Sizes are from the middle of the beam's foot: y across, z up, x outward from its end face.

- Closes the end of a 60 x 60 mm beam, and houses the turn of a standing belt.
- Beam: M6 threads at y ±24, z 6 and 54.
- Belt: 20 mm wide. It leaves the beam at z 58.1, turns back at z 14.2, and reaches x 15.6.
- Deflector inside the turn: 20.8 mm wide, x 0 to 12, z 17.8 to 54.6. It is held from both sides at x 4, z 35.5, where it has 4.1 mm seats.
- Belt clamp inside the beam: must be pushed inward at y ±12, z 12 to tighten the belt. Belt pull is 200 N.
- Users bolt frames to the outer face with four M6, 48 mm apart across and 28 mm up, centred.
- Projection from the beam: 25 mm at most.
- 800 a year, used indoors.

The belt's reach sets the thickness: 15.6 mm, 0.9 mm of air and a 3.5 mm floor make 20 mm. The outline is the beam's own 60 mm square.

A pocket 21 mm wide, from z 13.3 to 59, takes belt and deflector. It leaves 19.5 mm of metal on each side, enough for an M4 thread through each wall to lock the deflector. Beside the pocket's lower corners two M4 threads run through the full 20 mm. Their screws push the clamp with 100 N each, and can be turned from outside.

Four counterbored holes sink the M6 heads 0.3 mm, so that a frame lies flat on the face. The frame's own M6 threads are 10 mm deep.

Flat 6061 bar suits a piece milled from two faces with cross holes, and black anodising protects it.

The part in build123d (millimetres):

```python
"""End plate. Here x runs inward from its outer face, and the beam's end face is at x = 20; y and z are as in the brief."""

import math
from collections import namedtuple
from types import SimpleNamespace as Sizes
from build123d import *

PITCH = {2.5: 0.45, 3: 0.5, 4: 0.7, 5: 0.8, 6: 1.0, 8: 1.25}
TAP_DRILL = {2.5: 2.05, 3: 2.5, 4: 3.3, 5: 4.2, 6: 5, 8: 6.8}
CLEARANCE = {2.5: 2.9, 3: 3.4, 4: 4.5, 5: 5.5, 6: 6.6}
COUNTERBORE = {2.5: 5, 3: 6, 4: 7.5, 5: 8.9, 6: 10.5}
DRILL_POINT = 140
HEAD_SUNK = 0.3
SIDES = (-1, 1)
BEARING_6805 = Sizes(bore=25, d=37, width=7, inner=28.8)
BEARING_6906 = Sizes(bore=30, d=47, width=9, inner=35.4)
BEARING_6902 = Sizes(bore=15, d=28, width=7, inner=19.2)
BEARING_698 = Sizes(bore=8, d=19, width=6, inner=11.5)
RING_37 = Sizes(groove=39, width=1.6, thick=1.5, depth=3.6)  # DIN 472
RING_47 = Sizes(groove=49.5, width=1.85, thick=1.75, depth=4.4)  # DIN 472
RING_28 = Sizes(groove=29.4, width=1.3, thick=1.2, depth=2.9)  # DIN 472
HTD_5M = Sizes(pitch=5, back=1.5, cord=0.57, tooth=2.06, tooth_r=1.49, depth=2.16, root_r=1.56, tip_r=0.48, socket=3.2)
HTD_3M = Sizes(pitch=3, back=1.2, cord=0.38, tooth=1.22, tooth_r=0.87, depth=1.28, root_r=0.91, tip_r=0.3, socket=1.9)
CLAW_RELIEF = 0.4
PULLEY_20 = Sizes(name="Pulley 20", belt=HTD_5M, teeth=20, half=12, bearing=BEARING_6805, ring=RING_37,
                  claw_root=20, claw_tip=29.5, arm=7.5, bore=10, key=3, key_to=6.4, pilot_holes=32, pilot_thread=5)  # keyway DIN 6885
PULLEY_26 = Sizes(name="Pulley 26", belt=HTD_5M, teeth=26, half=14, bearing=BEARING_6906, ring=RING_47,
                  claw_root=27, claw_tip=39, arm=10.5, bore=14, key=5, key_to=9.3, pilot_holes=42, pilot_thread=6)
PULLEY_25 = Sizes(name="Pulley 25", belt=HTD_3M, teeth=25, half=8.5, bearing=BEARING_6902, ring=RING_28,
                  claw_root=15.5, claw_tip=20.5, arm=4.6, bore=6, key=2, key_to=4, pilot_holes=25, pilot_thread=4)
for p in (PULLEY_20, PULLEY_26, PULLEY_25):
    p.pitch_r = p.teeth * p.belt.pitch / (2 * math.pi)
    p.tip_r = p.pitch_r - p.belt.cord
    p.root_r = p.tip_r - p.belt.depth
    p.back_r = p.tip_r + p.belt.back
    p.seat_end = p.half + p.bearing.width
    p.shoulder_d = p.bearing.inner - 0.4
    p.claw_d = p.bearing.bore - CLAW_RELIEF
COVER_37 = Sizes(name="Cover 37", bore=BEARING_6805.d, d=40)
COVER_47 = Sizes(name="Cover 47", bore=BEARING_6906.d, d=52)
COVER_28 = Sizes(name="Cover 28", bore=BEARING_6902.d, d=31)
GRIPPED = 8
NOSE = 0.5
TAIL_ROOM = 0.5
ADJUSTER_B = Sizes(belt=HTD_5M, heel=5, bottom=-7.5, layers=[(18.6, -4.9), (25, -HTD_5M.back), (18.6, 8.2)],
                   wing=(33, 27.4, 2), roof=0.15, thread=5, length=12, y=12.2)
ADJUSTER_C = Sizes(belt=HTD_5M, heel=5, bottom=-7.8, layers=[(20, 7.5)], wing=(40, 29.6, 2), roof=0.3, thread=5, length=12, y=13.3)
ADJUSTER_D = Sizes(belt=HTD_3M, heel=4, bottom=-5, layers=[(15, -HTD_3M.back), (12, 5.4)], wing=(24, 20.8, 1.4), roof=0.3, thread=4, length=10, y=9.2)
CLAMP = Sizes(belt=HTD_5M, heel=4, bottom=-5.1, layers=[(28, 4.15)], wing=None, belt_z=14.2)  # it lies teeth up in the lower channel of A
for a in (ADJUSTER_B, ADJUSTER_C, ADJUSTER_D, CLAMP):
    a.width, a.top = a.layers[-1]
    a.jaw_width = max(width for width, _ in a.layers)
    a.tail = GRIPPED * a.belt.pitch / 2
    a.mouth, a.rear = a.tail + NOSE, a.tail + TAIL_ROOM + a.heel
ROD_LIP = Sizes(outer=4.3, rolled=1.4, open=(6.2, 1.8), bed=4.8)  # rolled: how far past the rod's middle; open: gap and height as extruded
GROOVE = Sizes(slot=10.5, y=13, z=(52.8, 58.5))  # the belt's groove in the 60 mm profile


def rod_bed(face, y, z):
    """The recess in the side from which the two lips of a guide rod rise."""
    return [(face, z - ROD_LIP.bed - face + y), (y, z - ROD_LIP.bed), (y, z + ROD_LIP.bed), (face, z + ROD_LIP.bed + face - y)]


ROD_45, ROD_30 = (21.5, 34.5), (14, 20)
PROFILE_60 = Sizes(size=60, corner=1.5, port=24, thread=6, tapped=19, rod=None,
                   half=[(0, 8.5), (4.9, 8.5), (4.9, 2.4), (2.8, 2.4), (2.8, 0), (30, 0),  # bottom slot for M5 nuts
                         (30, 11), (27.5, 11), (27.5, 10.5), (22, 10.5), (19.5, 13), (19.5, 17), (23, 20.5), (27.5, 20.5), (27.5, 17), (30, 17),
                         (30, 43.5), (28.5, 43.5), (28.5, 49.5), (30, 49.5), (30, 60),
                         (GROOVE.slot, 60), (GROOVE.slot, GROOVE.z[1]), (GROOVE.y, GROOVE.z[1]), (GROOVE.y, GROOVE.z[0]), (GROOVE.slot, GROOVE.z[0]),
                         (GROOVE.slot, 51.3), (14.6, 51.3), (14.6, 56), (19, 56), (19, 51.5), (21.5, 49), (25.5, 49), (25.5, 36), (17, 27.5),
                         (7.7, 27.5), (7.7, 26.5), (1.8, 26.5), (1.8, 24.6), (3.3, 24.6), (3.3, 21), (0, 21)],  # rail seat and slot
                   middle=[(0, 10), (7.5, 10), (8, 9.5), (14.5, 9.5), (14.5, 20.5), (6.5, 20.5), (5.5, 19.5), (0, 19.5)],  # lower belt channel
                   voids=[[(16.5, 19), (21, 23), (27, 23), (27, 32), (25.5, 32), (16.5, 23)], [(7.5, 3), (18.5, 3), (18.5, 8), (7.5, 8)]])
PROFILE_45 = Sizes(size=45, corner=1.5, port=17.5, thread=5, tapped=14, rod=ROD_45,
                   half=[(0, 8), (4.9, 8), (4.9, 1.8), (2.6, 1.8), (2.6, 0), (22.5, 0),  # three slots for M5 nuts
                         (22.5, 10.7), (20.7, 10.7), (20.7, 9), (14.5, 9), (14.5, 18.8), (20.7, 18.8), (20.7, 15.9), (22.5, 15.9),
                         *rod_bed(22.5, *ROD_45), (22.5, 45), (10.5, 45), (10.5, 35.5), (0, 35.5)],
                   middle=[(0, 9.5), (11.5, 9.5), (12.7, 10.7), (12.7, 20.6), (19.5, 20.6), (19.5, 26), (12, 33.5), (0, 33.5)],
                   voids=[[(6.8, 2.2), (13, 2.2), (13, 7), (6.8, 7)]])
PROFILE_30 = Sizes(size=30, corner=1, port=11, thread=4, tapped=12, rod=ROD_30,
                   half=[(0, 5.6), (3.4, 5.6), (3.4, 1.4), (1.7, 1.4), (1.7, 0), (15, 0),  # three slots for M3 nuts
                         (15, 8.7), (13.6, 8.7), (13.6, 7), (9.4, 7), (9.4, 13.8), (13.6, 13.8), (13.6, 12.1), (15, 12.1),
                         *rod_bed(15, *ROD_30), (15, 30), (8, 30), (8, 27.6), (0, 27.6)],
                   middle=[(0, 6.9), (8.1, 6.9), (8.1, 22.5), (6, 26), (0, 26)], voids=[])
RAIL = Sizes(length=570, width=15, height=9.5, z=26.5, pitch=40, holes=14, seat=5, groove_z=6.5, groove_r=1.2, screw=10)
RUNNER_SHORT = Sizes(name="Runner block short", kind="M", length=43, body=25.7, holes=20, grams=47, rating=6.66)  # rating: dynamic, kN
RUNNER_LONG = Sizes(name="Runner block long", kind="N", length=60.8, body=43.5, holes=25, grams=95, rating=9.7)
RUNNER = Sizes(width=32, top=16, bottom=2.7, holes=25, thread=3, tapped=3.5, play=0.03, port_z=13, port_depth=4, duct=1.2, seal=(2, 1), seal_seat=0.75)
CARRIER = Sizes(width=37, z=RAIL.z + RUNNER.top, thick=8, counterbore=3, screw=8, boss=5.9, shoulder=2.5, relief=6, oil_z=44, duct=2, fork=1)
A = Sizes(name="A", at=(0, 0), angle=0, length=613, end=20, carriage_x=281, profile=PROFILE_60, profile_z=0,
          pulley=PULLEY_20, belt_width=20, service=224, service_side=1, runner=RUNNER_SHORT, runner_x=39, carrier=124,
          payload=8, thrust=97, normal_load=880)
END_PLATE = Sizes(holes=(48, 28), hole_thread=6, hole_depth=10, screw=30, pocket=(21, 13.3, 59), pocket_r=2, floor=3.5,
                  push=(12, 12), push_thread=4, push_screw=30, lock=(16, 35.5), lock_thread=4, lock_screw=25, lock_tip=3.5)  # pocket and grub screws
DEFLECTOR = Sizes(thick=12, width=20.8, r=10, hole=4.1)
BOX = Sizes(length=110, width=60, height=65, z=69.5, axis_below_top=25, screws_x=(26, 48), screws_y=25, thread=5, screw=65, counterbore=6,
            idler_room=(12.5, 51.5, 14.5, 24), belt_room=(20, 11.5, 36), room_r=5, top_seat=4.5, hatch=(24, 17), hatch_r=4, pilot_depth=10)
PLATE = Sizes(thick=7.5, window=(12.5, 51.5, 12), window_r=3, groove=4)
A.neck = Sizes(length=25, width=18.6, screws=(7.5, 5.5), thread=4, screw=10)  # it rises under the loop of the belt, between the idlers
IDLER = Sizes(d=32, width=A.belt_width, web=16, collar=10.5, fit=0.007, pin=6, pin_play=0.1, end_play=0.15, bite=0.15)
B = Sizes(name="B", at=(61, -231), angle=6.3, length=708, end=66, carriage_x=391, profile=PROFILE_60, profile_z=0,
          pulley=PULLEY_26, belt_width=25, service=277, service_side=-1, runner=RUNNER_LONG, runner_x=48, carrier=166,
          adjuster=ADJUSTER_B, adjuster_x=78, adjusted_ends=[1], cover=COVER_47, claws=1, payload=60, thrust=894, normal_load=3520)
B.block = Sizes(width=80, height=73, chamfer=3, axis=(30, 36.5), pilot_depth=11, slot=(8, 11.5), screw=75, grub=(5, 62, 12),
                small=(4, 7, [(62, 46), (62, 15)]), cross_slots=[])
B.carriage = Sizes(length=200, width=60, z=(61, 79), corner=1.5, slot_y=20.5, slot=(8, 3.5, 13, 9), channel=None, flute=(67, 74, 1),
                   wiper=4.5, wiper_screw=(4, 10, 8, 73.5), felt=(20, 23, 62.5, 66))  # slots for M6 nuts; felt: tongue, head, foot and top of the head
B.neck = Sizes(belt=HTD_5M, width=17, far_end=48, groove=1.5, screws=(12, 5.6), thread=4, screw=12, clamped=5.5, wing=None, lock_y=4,
               top_screws=(6, 32.5), top_thread=5, top_screw=10, top_clamped=3, dowel=(5, 12), dowel_x=23.5, dowel_slot=(7, 5.06))
B.stud = Sizes(d=10, neck=6.8, collar=1.4, length=7.5, shank=14, key=3)
C = Sizes(name="C", at=(175, -410), angle=10.2, length=602, end=46, carriage_x=243, profile=PROFILE_45, profile_z=0,
          pulley=PULLEY_20, belt_width=20, service=None, adjuster=ADJUSTER_C, adjuster_x=28, adjusted_ends=SIDES, cover=COVER_37, claws=-1,
          payload=25, thrust=350, normal_load=900)
C.block = Sizes(width=60, height=49, chamfer=1, axis=(20.5, 28), pilot_depth=7, slot=(6, 9), screw=50, grub=(4, 42.5, 8),
                small=(3, 4, [(42.5, 34), (42.5, 11.5)]), cross_slots=[])
C.stud = Sizes(d=8.5, neck=5.7, collar=1.2, length=6, shank=12, key=2.5)
C.carriage = Sizes(length=118, width=108, z=(23, 61), corner=2, slot=(8, 2.5, 13, 7), inner=(24, 46.5), chamber=49, flange=28, channel=None,
                   lines=(36, 48), wiper=8, wiper_screw=(5, 16, 19.5, 52.5), roller_x=46,
                   nipple_y=39, felt=(44, 16), cores=[(46, 52, 25, 59), (26.5, 44, 44.5, 52), (0, 13, 47.6, 59)], relief=(27, 48, 58.6))  # slots for M6 nuts
C.roller = Sizes(name="LFR50/8-6", bore=8, d=24, width=11, to_rod=14, inner=14, grams=20)
C.bolt = Sizes(head=12, pilot=6, pilot_length=5.5, thread=4, screw=12, seat=4.5, washer=(4.3, 7, 0.5), slot=(2, 2))
D = Sizes(name="D", at=(339, -559), angle=16.3, length=373, end=36, carriage_x=174, profile=PROFILE_30, profile_z=6.5,
          pulley=PULLEY_25, belt_width=15, service=None, adjuster=ADJUSTER_D, adjuster_x=19, adjusted_ends=SIDES, cover=COVER_28, claws=1,
          payload=8, thrust=180, normal_load=90)
D.block = Sizes(width=42, height=44, chamfer=1, axis=(16.5, 27.5), pilot_depth=5, slot=(4, 7.5), screw=40, grub=(3, 33.2, 6),
                small=None, cross_slots=[9.5, 26.5])
D.stud = Sizes(d=7, neck=4.8, collar=1, length=4.6, shank=10, key=2)
D.carriage = Sizes(length=82, width=72, z=(19.5, 49), corner=1.5, slot=(6.5, 2, 10, 5.5), inner=(16, 37.5), chamber=33.6, flange=22, channel=(17, 41),
                   lines=(30, 40), wiper=7, wiper_screw=(4, 12, 14, 43), roller_x=31.5,
                   nipple_y=25, felt=(33.5, 11.5), cores=[(18.5, 34.2, 34, 41.7), (31.8, 34.2, 41, 47.2), (0, 8.5, 42.8, 47.2)], relief=(17.8, 43.2, 46.9))  # slots for M5 nuts
D.roller = Sizes(name="LFR50/5-6", bore=5, d=17, width=8, to_rod=10.5, inner=10, grams=9)
D.bolt = Sizes(head=8, pilot=4, pilot_length=5.5, thread=2.5, screw=10, seat=3.5, washer=(2.7, 4.8, 0.45), slot=(1.5, 1.2))
SHIM = 1
for m in (A, B, C, D):
    m.span = m.length - 2 * m.end
    m.middle_z = m.profile_z + m.profile.size / 2
    m.place = Location((*m.at, 0), (0, 0, m.angle))
for m in (B, C, D):
    m.belt_z, m.grips = m.block.axis[1] + m.pulley.back_r, []
    m.reach = m.carriage.length / 2 + m.carriage.wiper
    m.port_z = m.belt_z + m.adjuster.top - m.adjuster.wing[2] / 2
    m.channel_z = m.belt_z + m.adjuster.top + m.adjuster.roof
for m in (C, D):
    m.rod_y, m.rod_z = m.profile.rod[0], m.profile_z + m.profile.rod[1]
    m.carriage.slot_y = m.rod_y + m.roller.to_rod
    m.roller_z = m.rod_z - m.roller.width / 2
    m.roof_z = m.roller_z + m.roller.width + SHIM
for m in (A, B):
    m.boss = m.runner_x - m.runner.length / 2
    m.neck.holes = [(i * m.neck.screws[0], side * m.neck.screws[1]) for i in SIDES for side in SIDES]
A.belt_z, A.reach = B.belt_z, A.carrier / 2
A.neck.top = BOX.z - PLATE.thick + PLATE.groove - CARRIER.z
B.neck.floor = CARRIER.thick - B.neck.groove
B.neck.bottom, B.neck.top = CARRIER.z + B.neck.floor - B.belt_z, B.channel_z - B.belt_z
B.neck.layers, B.neck.jaw_width, B.neck.tail, B.neck.mouth = [(B.neck.width, B.neck.top)], B.belt_width, ADJUSTER_B.tail, ADJUSTER_B.mouth
B.neck.top_holes = [i * x for i in SIDES for x in B.neck.top_screws]
BOX.axis_z = BOX.z + BOX.height - BOX.axis_below_top
IDLER.seat = BEARING_698.d - 0.01  # M7: the outer rings turn
IDLER.shoulder = IDLER.width / 2 - BEARING_698.width
IDLER.track = IDLER.d / 2 - IDLER.bite
IDLER.x, IDLER.z = A.pulley.back_r + IDLER.track, A.belt_z + IDLER.track
DEFLECTOR.z = (CLAMP.belt_z + HTD_5M.back + HTD_5M.tooth, A.belt_z - HTD_5M.back - HTD_5M.tooth)
Drilling = namedtuple("Drilling", "kind at into d depth drilled")
X = Vector(1, 0, 0)
Y = Vector(0, 1, 0)


def hole(kind, at, into, d, depth, through=False):
    if kind == "tap":
        depth += 2.2 * PITCH[d] * through
        return Drilling(kind, Vector(at), into, d, depth, depth + 1.6 * PITCH[d] + 0.1)
    depth += 0.5 * through
    return Drilling(kind, Vector(at), into, d, depth, depth + 0.7 * (kind == "ream"))


def core_d(h):
    """The drill that goes first."""
    return {"tap": TAP_DRILL.get(h.d), "ream": h.d - 0.2}.get(h.kind, h.d)


def drill(holes):
    """Cuts the holes from the part being built."""
    tools = []
    for h in holes:
        r, core = h.d / 2, core_d(h) / 2
        point = 0 if h.kind == "flat" else core / math.tan(math.radians(DRILL_POINT / 2))
        if core < r:
            outline = [(0, 0), (r, 0), (r, h.depth), (core, h.depth), (core, h.drilled), (0, h.drilled + point)]
        else:
            outline = [(0, 0), (r, 0), (r, h.depth), (0, h.depth + point)]
        section = Face(Wire.make_polygon([(u, 0, v) for u, v in outline]))
        tools.append(Plane(h.at, z_dir=h.into).location * Solid.revolve(section, 360, Axis.Z))
    add(tools, mode=Mode.SUBTRACT)


def ports(m, z0):
    s = m.profile
    return [(side * s.port, z0 + s.size / 2 + level * s.port) for level in SIDES for side in SIDES]


def end_plate_holes():
    e, d, size = END_PLATE, A.profile.thread, A.profile.size
    holes = []
    for y, z in ports(A, 0):
        holes += [hole("flat", (0, y, z), X, COUNTERBORE[d], d + HEAD_SUNK), hole("drill", (A.end, y, z), -X, CLEARANCE[d], A.end, True)]
    for side in SIDES:
        holes += [hole("tap", (0, side * e.holes[0] / 2, A.middle_z + level * e.holes[1] / 2), X, e.hole_thread, e.hole_depth) for level in SIDES]
        holes += [hole("tap", (0, side * e.push[0], e.push[1]), X, e.push_thread, A.end, True),
                  hole("tap", (e.lock[0], side * size / 2, e.lock[1]), -side * Y, e.lock_thread, (size - e.pocket[0]) / 2, True)]
    return holes


class Run:
    """A belt's pitch line in x and z, from a start and a heading. The teeth are on its right.
    Moves are (length,) for a straight and (radius, degrees) for a bend, positive to the right."""

    def __init__(self, start, heading, moves):
        self.legs, self.length = [], 0
        at, heading = complex(*start), math.radians(heading)
        for move in moves:
            length, curve = (move[0], 0) if len(move) == 1 else (move[0] * math.radians(abs(move[1])), -math.copysign(1, move[1]) / move[0])
            self.legs.append((self.length, at, heading, curve))
            at, heading = self.walk(at, heading, curve, length)
            self.length += length

    @staticmethod
    def walk(at, heading, curve, s):
        way = complex(math.cos(heading), math.sin(heading))
        turn = complex(math.cos(curve * s), math.sin(curve * s))
        return at + (way * (turn - 1) / (1j * curve) if curve else way * s), heading + curve * s

    def point(self, s, depth=0.0, ahead=0.0):
        """The point at s, moved toward the teeth by depth and along the tangent by ahead."""
        first, *leg = max((leg for leg in self.legs if leg[0] <= max(s, 0)), key=lambda leg: leg[0])
        at, heading = self.walk(*leg, s - first)
        at += complex(math.cos(heading), math.sin(heading)) * complex(ahead, -depth)
        return Vector(at.real, 0, at.imag)


def belt_between(m):
    """The open belt of B, C or D, from the far end of the carriage round both pulleys to its near end, cut to whole teeth."""
    p = m.pulley
    x, z = m.block.axis
    centres, wrap = m.length - 2 * x, math.pi * p.pitch_r
    held = 2 * centres + 2 * wrap - 2 * m.adjuster_x
    m.grip_x = (2 * centres + 2 * wrap - round(held / p.belt.pitch) * p.belt.pitch) / 2
    gap = m.grip_x - m.adjuster.tail
    return Run((m.carriage_x + gap, z + p.pitch_r), 0, [(m.length - x - m.carriage_x - gap,), (p.pitch_r, 180), (centres,), (p.pitch_r, 180), (m.carriage_x - gap - x,)])


def omega_run():
    """The belt of A: from one clamp round a deflector, under an idler, over the pulley, and the same in mirror, cut to whole teeth."""
    belt, (low, high) = HTD_5M, DEFLECTOR.z
    lift, under = belt.cord + belt.tooth, IDLER.track + belt.back - belt.cord
    r, turn_x, rise = DEFLECTOR.r + lift, A.end - DEFLECTOR.thick + DEFLECTOR.r, BOX.axis_z - IDLER.z
    end = [(r, 90), (high - low - 2 * DEFLECTOR.r,), (r, 90)]
    loop = [(under, -90), (rise,), (A.pulley.pitch_r, 180), (rise,), (under, -90)]
    between = [*end, (A.carriage_x - IDLER.x - turn_x,), *loop, (A.length - turn_x - A.carriage_x - IDLER.x,), *end]
    fixed, lower = Run((0, 0), 0, between).length, END_PLATE.push_screw + 2 + CLAMP.mouth - turn_x
    lower = (math.ceil((fixed + 2 * lower) / belt.pitch) * belt.pitch - fixed) / 2
    CLAMP.x = turn_x + lower
    return Run((CLAMP.x + CLAMP.tail, low - lift), 180, [(lower + CLAMP.tail,), *between, (lower + CLAMP.tail,)])


for m in (B, C, D):
    m.run = belt_between(m)
A.run = omega_run()
B.neck.rear = B.grip_x + B.neck.far_end

e, size = END_PLATE, A.profile.size
width, low, high = e.pocket
with BuildPart() as part:
    with BuildSketch(Plane.YZ):
        with Locations((0, size / 2)):
            RectangleRounded(size, size, A.profile.corner)
    extrude(amount=A.end)
    with BuildSketch(Plane.YZ.offset(e.floor)):
        with Locations((0, (low + high) / 2)):
            RectangleRounded(width, high - low, e.pocket_r)
    extrude(amount=A.end, mode=Mode.SUBTRACT)
    drill(end_plate_holes())

result = part.part
```
